This is the link between a robot's forearm and its tilting hand. All sizes run from the point where the roll and tilt axes cross. The roll gearbox's output face is 219 mm behind: recess 100 mm wide and 5 mm deep, sixteen M10 on a 144 mm circle, and a 10 mm pin hole 76 mm above the roll axis. On one side, at 62 mm, sits the tilt gearbox: pilot 90 mm, and eighteen places 20° apart on 114 mm: sixteen M10, a 10 mm pin hole 10° above the roll axis in front, and a blank 10° above it behind. On the other a 60 × 78 × 10 mm bearing and a 7 mm seal must end by 65 mm. Two bearings of 72 mm outside diameter carry the drive shafts on the roll axis, at 118 to 130 and 212 to 224 mm. Mitre gears need a 60 mm radius free at the centre. The hand swings ±130° and leaves 94 mm for the neck and 146 mm for the hub. Tilt torque peaks at 3,900 Nm. 400 a year.

The neck settles the material. It must pass through 94 mm and hold 72 mm bearings, so it is 90 mm outside and 72 mm inside. At the peak torque it bends to 3,900 Nm / 42.3 cm³ = 92 MPa. Cast aluminium tires at about 60 MPa, so the body is ductile iron, sand-cast with cores for the neck and the gear room.

Both shaft bearings sit in one straight 72 mm bore, cut from the flange end, which keeps them in line. The flange is 172 mm across and 18 mm thick. Its spigot is 4.8 mm long, 0.2 mm less than the recess, so the flange face seats and takes the screws' force.

The hub is 140 mm across, 3 mm clear of the hand all round. Its two side bores take the gearbox's pilot and the bearing with its seal. A diamond pin at each gearbox sets the angle, while friction under the screws carries the torque.

The part in CadQuery (millimetres):

```python
"""Wrist body."""

from math import cos, radians, sin
import cadquery as cq


def polar(radius, angle):
    return radius * cos(radians(angle)), radius * sin(radians(angle))


def circle(radius, count, first=0.0):
    return [polar(radius, first + k * 360 / count) for k in range(count)]


PITCH = {10: 1.5}
CLEAR = {10: 11}
PILOT_PLAY = 0.02
SPIGOT_ROOM = 0.2  # before the end of a spigot, so that the flange round it takes the screws' force
CLOCK_SHANK = 6
CLOCK_DEEP = 11
ZERO_PIN = 6  # a reamed hole on each side of every joint: a gauge with two pins enters both only at the mastering angle
STOCK, LEAD_IN = 3, 1  # machining allowance on castings, chamfer of milled bores
WRIST_FACE, WRIST_FLANGE, WRIST_FLANGE_R, WRIST_PILOT, NECK_TUBE_R, WRIST_HUB_R = 219, 201, 86, 100, 45, 70
WRIST_NEAR, WRIST_FAR, WRIST_SPIGOT = -62, 65, 5 - SPIGOT_ROOM
WRIST_FLAT = (-210, 3 - WRIST_FLANGE_R, 0)
WRIST_SCREWS = circle(72, 16, 11.25)
J5_CIRCLE = circle(57, 18, 10)  # 16 screws at 55 kN pass 5,000 N m on a greasy face, and a pin clocks it
J5_DOWEL, J5_CARRIER_SCREWS = J5_CIRCLE[:1], J5_CIRCLE[1:8] + J5_CIRCLE[9:]
J5_PIN_SEAT_D, J5_PIN_SEAT_DEPTH = 10.5, 4.5  # sinks the pin, so that the hand, whose ring starts 68 mm from the centre, passes over it


def turned(plane, at, profile, points=((0, 0),)):
    """Solids turned from a profile of (radius, height), standing on points of a plane."""
    tool = cq.Workplane("XZ").polyline(profile).close().revolve(360, (0, 0, 0), (0, 1, 0)).val()
    return cq.Workplane(plane, origin=at).pushPoints(points).eachpoint(lambda loc: tool.moved(loc), True)


def bore(d, deep):
    """Profile of a milled bore with a chamfered mouth."""
    r, over = d / 2, 0.5
    return [(0, 0), (r, 0), (r, deep - LEAD_IN), (r + LEAD_IN + over, deep + over), (0, deep + over)]


def stepped(d, full, core, deep):
    """Profile of a drilled hole and of the tap or reamer that follows."""
    steps = [(core / 2, -z) for z in sorted({full, deep})]
    return [(0, 0), (d / 2, 0), (d / 2, -full), *steps, (0, -deep - 0.3 * core)]


def reamed(d, depth):
    return stepped(d, depth, d - 0.2, depth)


def tapped(d, depth):
    pitch = PITCH[d]
    return stepped(d, depth + 3 * pitch, d - pitch, depth + 4.5 * pitch + 0.5)


def wrist_body_casting():
    back, face = -WRIST_FACE - WRIST_SPIGOT - STOCK, -WRIST_FACE - STOCK
    shoulder, neck_fillet = 2 - WRIST_FLANGE, 16
    body = (
        cq.Workplane("XY")
        .moveTo(back, 0)
        .lineTo(0, 0)
        .lineTo(0, NECK_TUBE_R)
        .lineTo(shoulder + neck_fillet, NECK_TUBE_R)
        .tangentArcPoint((shoulder, NECK_TUBE_R + neck_fillet), relative=False)
        .lineTo(shoulder, WRIST_FLANGE_R)
        .lineTo(face, WRIST_FLANGE_R)
        .lineTo(face, 53)
        .lineTo(back, 53)
        .close()
        .revolve(360, (0, 0, 0), (1, 0, 0))
    )
    hub = (
        cq.Workplane("XZ", origin=(0, WRIST_FAR + STOCK, 0))
        .circle(WRIST_HUB_R)
        .extrude(WRIST_FAR - WRIST_NEAR + 2 * STOCK)
    )
    # the seam between neck and hub
    body = (
        body.union(hub)
        .edges(cq.selectors.BoxSelector((-75, -50, -50), (-40, 50, 50), boundingbox=True))
        .fillet(4)
    )
    return (
        body.cut(cq.Workplane("XZ").sphere(60))  # room for the mitre gears
        .cut(cq.Workplane("YZ").circle(33).extrude(back - 1))
        .cut(cq.Workplane("XZ").circle(43).extrude(80))
        .cut(cq.Workplane("XZ").circle(36).extrude(-80))
    )


body = wrist_body_casting()

# milled faces, bores and spigots
end = WRIST_FACE + WRIST_SPIGOT
body = (
    body.cut(cq.Workplane("YZ", origin=(-end, 0, 0)).circle(58).extrude(-STOCK - 0.5))
    .cut(
        cq.Workplane("YZ", origin=(-WRIST_FACE, 0, 0))
        .circle(95)
        .circle((WRIST_PILOT - PILOT_PLAY) / 2)
        .extrude(-8.5)
    )
    .cut(turned("ZY", (-118, 0, 0), bore(71.99, end - 118)))
    .cut(cq.Workplane("XZ", origin=(0, WRIST_NEAR, 0)).circle(75).extrude(STOCK + 0.5))
    .cut(cq.Workplane("XZ", origin=WRIST_FLAT).rect(32, 70).extrude(3.5).edges("|Y").fillet(10))
    .cut(turned("XZ", (0, WRIST_NEAR + 24, 0), bore(90, 24)))
    .cut(cq.Workplane("XZ", origin=(0, WRIST_FAR, 0)).circle(75).extrude(-STOCK - 0.5))
    .cut(turned("ZX", (0, 48, 0), bore(78, 17)))
    .cut(cq.Workplane("YZ", origin=(-WRIST_FLANGE, 0, 0)).circle(95).circle(62.5).extrude(STOCK + 0.5))
)

# holes
body = (
    body.cut(
        cq.Workplane("YZ", origin=(-WRIST_FACE, 0, 0))
        .pushPoints(WRIST_SCREWS)
        .circle(CLEAR[10] / 2)
        .extrude(WRIST_FACE - WRIST_FLANGE + 2)
    )
    .cut(turned("ZY", (-WRIST_FACE, 0, 76), reamed(CLOCK_SHANK, CLOCK_DEEP)))
    .cut(
        cq.Workplane("XZ", origin=(0, WRIST_NEAR, 0))
        .pushPoints(J5_DOWEL)
        .circle(J5_PIN_SEAT_D / 2)
        .extrude(-J5_PIN_SEAT_DEPTH)
    )
    .cut(turned("XZ", (0, WRIST_NEAR + J5_PIN_SEAT_DEPTH, 0), reamed(CLOCK_SHANK, CLOCK_DEEP), J5_DOWEL))
    .cut(turned("XZ", WRIST_FLAT, reamed(ZERO_PIN, 10)))
    .cut(turned("XY", (0, 36, WRIST_HUB_R), reamed(ZERO_PIN, 10)))
    .cut(turned("XZ", (0, WRIST_NEAR, 0), tapped(10, 16.5), J5_CARRIER_SCREWS))
)

result = body
```
